Behind the rear wall of a robot's cover, a shallow step carries the bumper line outward. It needs a lid that water can't get past and that looks like part of the cover.

Positions: x from the centre line, y back from the drive axle, height from the ground. The step's upright face is a 1.5 mm band along y 593.5, turning forward at x ±297.5 with outside corners of radius 13.5, and ending at y 548. The band's upper edge is at 74.5. The cover's rear and side walls, also 1.5 thick, come down to height 76 behind y 548, with outer faces at y 583 and x ±297.5 and the same corner radius. Ahead of y 548 the side walls run on down to 51.5, so the band's ends meet them there.

Inside the walls lie cables and lights, so don't close the space more than the joint needs. All of it is brushed stainless, wiped every day. 150 a year.

Between band and walls there is a slot 1.5 high, running across the back and round both corners. A flat U of 1.5 mm stainless 304 fits it, welded to both.

Its outer edge follows the band, with corners of 13.5. Across the back it is 18.5 deep: 10.5 shows as the ledge, and 8 runs on under the wall. Along the sides band and wall are flush, so nothing shows there and the arms are just those 8 mm wide, ending at y 548. In both places 6.5 mm of metal lies inside the wall, enough to weld against, while the middle stays open for cables and lights.

The inner corners have a radius of 6. The edges round both faces are broken by 0.2, since a cloth and a hand run along them. Only the four short upright ones at the arms' ends stay square: two butt against the side walls, and two lie inside. The outline is laser cut in one piece, so there is no joint at the corners where water would sit.

CAD program (build123d, mm):

```python
"""Rear ledge top. x and y are the brief's; z = 0 is the upper face, which lies at height 76."""

from build123d import *

HALF_W, HALF_L = 297.5, 583  # outer faces of the walls
SKIN = 1.5  # sheet of walls, band and ledge top
EDGE_BREAK = 0.2  # brushed onto the cut edges of shells and ledges
CORNER_R = 12  # inside radius of the wall corners
TAIL_Y = 593.5  # rear face of the ledge and of the band under it
LEDGE_END, LEDGE_IN = 548, 8  # where a ledge meets the side wall; how far its top runs on under the wall
CLEAR = {2: 2.1, 3: 3.4, 4: 4.5, 5: 5.5, 6: 6.6, 8: 9}


def outline(points):
    """A flat outline; a third number rounds that corner."""
    if sum(a[0] * b[1] - b[0] * a[1] for a, b in zip(points, points[1:] + points[:1])) < 0:
        points = points[::-1]
    with BuildSketch() as flat:
        Polygon(*[p[:2] for p in points], align=None)
        for x, y, *r in points:
            if r:
                fillet(flat.vertices().sort_by_distance((x, y, 0))[0], r[0])
    return flat.sketch


def break_edges(piece, size):
    """Chamfers the cut edges on both faces of a thin sheet piece, but for those under screw heads."""
    if size:
        cut_faces = [face for face in piece.faces() if any(abs(edge.length - SKIN) < 0.001 for edge in face.edges()) and face.area < SKIN * face.outer_wire().length / 2]
        edges = {edge for face in cut_faces for edge in face.edges()}
        chamfer([edge for edge in piece.edges() if edge in edges and abs(edge.length - SKIN) > 0.001 and not (edge.is_closed and edge.radius > CLEAR[5] / 2)], size)


edge = EDGE_BREAK

half = [(HALF_W - LEDGE_IN, HALF_L - LEDGE_IN, 6), (HALF_W - LEDGE_IN, LEDGE_END), (HALF_W, LEDGE_END), (HALF_W, TAIL_Y, CORNER_R + SKIN)]
with BuildPart() as top:
    extrude(outline(half + [(-x, *rest) for x, *rest in half[::-1]]), -SKIN)
    break_edges(top, edge)

result = top.part
```
